Forty times a year we need a part that keeps a stepper lens on its seat by squeezing a rubber ring, 67 mm bore and 2 mm cord, without turning on it. The datum is the end face of the lens carrier, with depths measured into it. The part must stop on that face and press the ring at a depth of 34.6 mm. The carrier's bore is 76 mm down to 22.7 mm, narrows at 15 degrees to 71 mm at 32 mm, and stays 71 mm below that. Four M3 threads in the end face lie on a 58 mm square. Outside the carrier the part sits in an 89 mm passage. The ring pushes back with up to 430 N. Light fills 63 mm at the lens and 70.6 mm at the end face, and grazing reflections must be kept down. Clean room air, no paint.

The ring must be pressed straight, so I choose a sleeve with a brim: it slides in, and four M3 screws draw the brim down to a metal stop. The length from nose to stop sets the squeeze, so both faces are turned in one chucking, from 6061-T6 tube.

The nose is 70.85 mm over 4 mm and pilots in the 71 mm bore. Behind it the outside widens at the carrier's own 15 degrees to 75.5 mm. The bore starts at 66.5 mm and flares to 72 mm, outside the light all the way. Three grooves, 2.5 mm wide and 71.5 mm across, catch grazing light, and black anodising dulls the rest.

The grooves leave a 2 mm wall, about 460 mm² of metal, so 430 N is under 1 MPa. The brim is 88 mm across, to pass into the 89 mm passage, and 3 mm thick.

The model, in FreeCAD:

```python
"""Retainer, with its nose on z = 0 and Z running out of the carrier, whose end face lies at z = SLEEVE_L.

PAD_Z, FLANGE_TOP, CELL_TOP (that end face) and RETAINER_Z (the nose) are heights above the lens's seat.
"""

import FreeCAD as App
import Part
from FreeCAD import Vector
from math import radians, tan

BREAK = 0.3
SMALL_CLEAR = 3.4
SMALL_SPAN = 58
SMALL_SCREWS = [(x, y) for x in (-SMALL_SPAN / 2, SMALL_SPAN / 2) for y in (-SMALL_SPAN / 2, SMALL_SPAN / 2)]
PAD_Z = 37
SHIM_T = 2
FLANGE_TOP = PAD_Z - SHIM_T
SPIGOT_L = 6
CELL_TOP = FLANGE_TOP + SPIGOT_L
SEAT_D = 71
MOUTH_D = 76
FUNNEL = 15
RETAINER_Z, RETAINER_BORE, RETAINER_FLARE = 6.4, 66.5, 72
PILOT_D, PILOT_L, SLEEVE_D, SLEEVE_L = SEAT_D - 0.15, 4, MOUTH_D - 0.5, CELL_TOP - RETAINER_Z
SLEEVE_FROM = PILOT_L + (SLEEVE_D - PILOT_D) / 2 / tan(radians(FUNNEL))
BRIM_D, BRIM_T = 88, 3
RETAINER_L = SLEEVE_L + BRIM_T
GLARE_D, GLARE_W, GLARE_Z, GLARE_PITCH, GLARE_COUNT = 71.5, 2.5, 13, 5, 3  # grooves against stray light

section = [
    (RETAINER_BORE / 2, BREAK),
    (RETAINER_BORE / 2 + BREAK, 0),
    (PILOT_D / 2 - BREAK, 0),
    (PILOT_D / 2, BREAK),
    (PILOT_D / 2, PILOT_L),
    (SLEEVE_D / 2, SLEEVE_FROM),
    (SLEEVE_D / 2, SLEEVE_L),
    (BRIM_D / 2 - BREAK, SLEEVE_L),
    (BRIM_D / 2, SLEEVE_L + BREAK),
    (BRIM_D / 2, RETAINER_L - BREAK),
    (BRIM_D / 2 - BREAK, RETAINER_L),
    (RETAINER_FLARE / 2, RETAINER_L),
    (RETAINER_BORE / 2, PILOT_L),
]
outline = Part.makePolygon([Vector(r, 0, z) for r, z in section + section[:1]])
retainer = Part.Face(outline).revolve(Vector(0, 0, 0), Vector(0, 0, 1), 360)

for i in range(GLARE_COUNT):
    retainer = retainer.cut(Part.makeCylinder(GLARE_D / 2, GLARE_W, Vector(0, 0, GLARE_Z + i * GLARE_PITCH)))
for x, y in SMALL_SCREWS:
    retainer = retainer.cut(Part.makeCylinder(SMALL_CLEAR / 2, RETAINER_L + 2, Vector(x, y, -1)))

result = retainer
Part.show(result)
```
